- Hidden clamp of a vise's swivel lock. It turns with the vise body, and is pulled up under the lip of the fixed base to lock it.
- Datum: the base's top face, on the swivel axis. The body's flat underside lies on this face; the bench is 39 mm below.
- Base: lip of 61 mm inner radius. Below it is a room of 68 mm radius.
- Under the lip are 80 cast teeth, 90 degree vees, mid-height plane at -12.5 mm when locked.
- Two M10 x 60 hexagon bolts, 55 mm either side of the axis, point up through the body. Their heads bear at -28 mm and must not turn as the nuts above are worked.
- A 10 x 28 mm dowel on the axis centres the body and reaches +13 mm.
- To unlock, the part sinks 3 mm.
- Loads: up to 9.5 kN a bolt, and 400 N m about the axis.
- 3,000 a year, greasy and out of sight.

Clamp force must go through the teeth and not into the body, so the ring's top stops 2 mm below the body. That makes it 26 mm thick. A boss of 59.5 mm radius passes the lip, and a 13.5 mm rim reaches out under it to 67.6 mm, where the room centres it.

Grey cast iron, sand cast flat, gives the teeth for nothing. Only ten are needed beside each bolt, close to the pull. Their crests are rounded to 0.4 mm, so the flanks slide into the nearest step. Two windows leave a 28 mm web across the middle for the dowel.

Both faces and the rim are turned. The bolts screw into the rim's thickness and are locked there, so nobody has to hold their heads. Above the thread, notches 10.1 mm wide back the bolts' sides almost up to the body: 400 N m puts 3.6 kN sideways on each. Oil is enough protection.

The part in CadQuery (millimetres):

```python
"""Inner ring. z = 0 is its underside, 28 mm below the base's top face; COG_Z, LIP_Z and RING_Z are heights above the bench."""

from math import asin, degrees, radians, sqrt, tan
import cadquery as cq

BLEND = 5
EDGE = 3
STOCK = 2.5  # on cast faces that are machined
LOCK_Y = 55
LIP_R = 61
ROOM_R = 68
COGS, COG_Z, COG_H, COG_FLANK, COG_CREST_R = 80, 26.5, 4, 45, 0.4  # they meet halfway between the ring's rim and the lip
RING_COGS = (-6, -5, -4, -3, -2, 2, 3, 4, 5, 6)
RING_Z, RING_R, RING_H, RING_BOSS_R = 11, ROOM_R - 0.4, 26, LIP_R - 1.5
WINDOW_R, WEB_W, NOTCH_W, NOTCH_END = 44, 28, 10.1, LOCK_Y - 1
DOWEL_D = 10
DOWEL_GRIP, DOWEL_SPARE, DOWEL_SEAT = 0.01, 0.2, 13
LOCK_TAP = (10, 1.5, 16.5, 19)
COG_SLOPE = degrees(asin(tan(radians(90 / COGS)) / tan(radians(COG_FLANK))))
LIP_Z = COG_Z + COG_H / 2
RIM_H = LIP_Z - COG_H - RING_Z


def turned(*corners):
    """A round solid about z from the corners of its half section: (radius, z)."""
    return cq.Workplane("XZ").polyline(corners).close().revolve(360, (0, 0, 0), (0, 1, 0))


def blind_hole(d, under, depth, drill):
    """A tapped or reamed hole down from z = 0, drilled under size and ending in the drill's point."""
    r = (d - under) / 2
    return turned((0, 0), (0, -drill - r * tan(radians(20))), (r, -drill), (r, -depth), (d / 2, -depth), (d / 2, 0))


def cogs(inner, outer, places):
    """Teeth of the swivel lock, pointing up, at places counted from the y axis. They slope to the origin, so that their flanks bear all along."""
    foot = COG_H * tan(radians(COG_FLANK))
    cog = (
        cq.Workplane("XZ", origin=(0, -inner, 0))
        .polyline([(-foot, -COG_H), (foot, -COG_H), (0, 0)])
        .close()
        .extrude(outer - inner)
        .edges(">Z")
        .fillet(COG_CREST_R)
        .rotate((0, 0, 0), (1, 0, 0), -COG_SLOPE)
    )
    return [cog.rotate((0, 0, 0), (0, 0, 1), k * 360 / COGS) for k in places]


def windows():
    """The two cast openings beside the inner ring's crossbar, running past both faces."""
    x = WEB_W / 2
    y = sqrt(WINDOW_R**2 - x**2)
    plan = (
        cq.Sketch()
        .segment((x, y), (x, -y))
        .arc((x, -y), (WINDOW_R, 0), (x, y))
        .assemble()
        .vertices()
        .fillet(BLEND)
    )
    return (
        cq.Workplane("XY", origin=(0, 0, -BLEND))
        .placeSketch(plan)
        .extrude(RING_H + 2 * BLEND, taper=-2)
        .mirror("YZ", union=True)
    )


def ring_casting():
    """The inner ring as cast, with stock on its rim and on both faces."""
    rim, top = RING_R + STOCK, RING_H + STOCK
    ring = (
        turned((0, -STOCK), (rim, -STOCK), (rim - 0.5, RIM_H), (RING_BOSS_R, RIM_H), (RING_BOSS_R - 0.5, top), (0, top))
        .edges("%CIRCLE")
        .edges(cq.selectors.RadiusNthSelector(1))
        .fillet(EDGE - 1)
        .cut(windows())
    )
    for cog in cogs(RING_BOSS_R - 1, RING_R + 1, [side + k for side in (0, COGS / 2) for k in RING_COGS]):
        ring = ring.union(cog.translate((0, 0, COG_Z - RING_Z)))
    return ring


dowel_hole = blind_hole(DOWEL_D - DOWEL_GRIP, DOWEL_SPARE - DOWEL_GRIP, DOWEL_SEAT, DOWEL_SEAT + 1)
lock_holes = cq.Workplane("XY").pushPoints([(0, -LOCK_Y), (0, LOCK_Y)]).circle(LOCK_TAP[0] / 2).extrude(RING_H)

# Notches, open to the rim, back the lock bolts up to the body
notches = (
    cq.Workplane("XY", origin=(0, 0, RIM_H))
    .pushPoints([(0, -RING_R), (0, RING_R)])
    .slot2D(2 * (RING_R - NOTCH_END) + NOTCH_W, NOTCH_W, 90)
    .extrude(RING_H)
)

result = (
    ring_casting()
    .intersect(cq.Workplane("XY").circle(RING_R).extrude(RING_H))
    .cut(dowel_hole.translate((0, 0, RING_H)))
    .cut(lock_holes)
    .cut(notches)
)
```
